- Marks the zero position of a robot's turning tool flange. A fitter lines it up by eye with a fixed mark.
- Datum: the flange's tool face and turning axis.
- Seat: a vertical flat on the flange, 77 mm from the axis and 25 mm wide, running from 12 to 35 mm above the tool face, with an M5 thread at 23 mm.
- Fixed mark: a groove 1 mm wide and 0.5 mm deep along the underside of a block, seen from the front as a notch in its lower edge. That underside is 36 mm above the tool face and the block's front stands 96 mm from the axis. The two must pass without touching.
- It turns with the load and may be knocked by grippers or hands.
- The mark must stay readable through dust and wear.
- Make 150 a year.

A line painted on the flange would wear off, and would sit 19 mm behind the fixed mark, where the eye misjudges it. A block brings the line forward.

It is 18 mm deep, so its front lies 95 mm from the axis, within 1 mm of the fixed mark's. At 20 × 20 mm it fits the flat's width. Centred on the thread it reaches 33 mm above the tool face and passes 3 mm under the fixed block.

The mark is a groove 1 mm wide and 0.5 mm deep, down the front above and below the screw, and can't rub off. At this radius an error of 0.2 mm by eye is 0.12°.

The block is milled from square C45 bar and blackened. One M5 screw holds it, with its head sunk 6 mm so that nothing catches. The four edges that run from front to back are rounded to 2 mm. Those round the front would cut a hand if left sharp, and are broken by 0.4 mm.

With the screw alone, the mark couldn't be trusted after a knock. Only the screw's grip would keep the block from turning, and the 0.25 mm of play round the screw is already 0.15°, more than the error by eye. So two 3 mm spring pins hold the block at opposite corners, 6.5 mm to the side of the screw and 6.5 mm above or below it. Once the block is set and its screw is tight, the fitter drills on through the block's two pin holes, 8 mm into the flange. The pins are 24 mm long and are driven 1 mm under the front, where they can't catch; they then reach 7 mm into the flange and don't touch the bottom. The flange's designer is asked to put these two holes, 3 mm across and 8 mm deep, on the flange's drawing as drilled at assembly.

The part in FreeCAD (millimetres):

```python
"""Flange zero block.

z = 0 lies on the flange's flat, 77 mm from the turning axis. z points outward and x up, away from the tool face; the screw is on the z axis, 23 mm above that face.
"""

import FreeCAD as App
import Part
from FreeCAD import Vector

EDGE_BREAK = 0.4  # on the cut edges that a hand meets
CLEARANCE = {3: 3.4, 4: 4.5, 5: 5.5, 6: 6.6, 8: 9, 10: 11, 12: 13.5, 16: 17.5, 20: 24}
SINK = {4: 8, 5: 10, 6: 11, 8: 15, 10: 18, 12: 20, 16: 26}  # counterbores for socket head screws, by thread
DOWN = Vector(0, 0, -1)

ZERO_BLOCK = (16, 20, 22)
ZERO_PINS = (3, [(6.5, 6.5), (-6.5, -6.5)])  # spring pins that keep the block from shifting: diameter, spots; the flange is drilled through their holes


def drill(spots, z, d, depth):
    return [Part.makeCylinder(d / 2, depth, Vector(x, y, z), DOWN) for x, y in spots]


def screw_holes(spots, z, size, through, deep):
    """Counterbored holes, from the top at z."""
    return drill(spots, z, SINK[size], deep) + drill(spots, z - deep, CLEARANCE[size], through - deep)


def zero_block_cuts(height):
    return screw_holes([(0, 0)], height, 5, height, 6) + drill(ZERO_PINS[1], height, ZERO_PINS[0], height)


def zero_block(length, width, height):
    block = Part.makeBox(length, width, height, Vector(-length / 2, -width / 2, 0))
    block = block.makeFillet(2, [e for e in block.Edges if e.BoundBox.ZLength > height / 2])
    block = block.makeChamfer(EDGE_BREAK, [e for e in block.Edges if e.CenterOfMass.z > height - 0.01])  # round the front
    # the line that the tool flange is zeroed by
    block = block.cut(Part.makeBox(length, 1, 1, Vector(-length / 2, -0.5, height - 0.5)))
    for tool in zero_block_cuts(height):
        block = block.cut(tool)
    return block.removeSplitter()


FLANGE_MARK = (ZERO_BLOCK[2] - 2, ZERO_BLOCK[1], 18)

result = zero_block(*FLANGE_MARK)
Part.show(result)
```
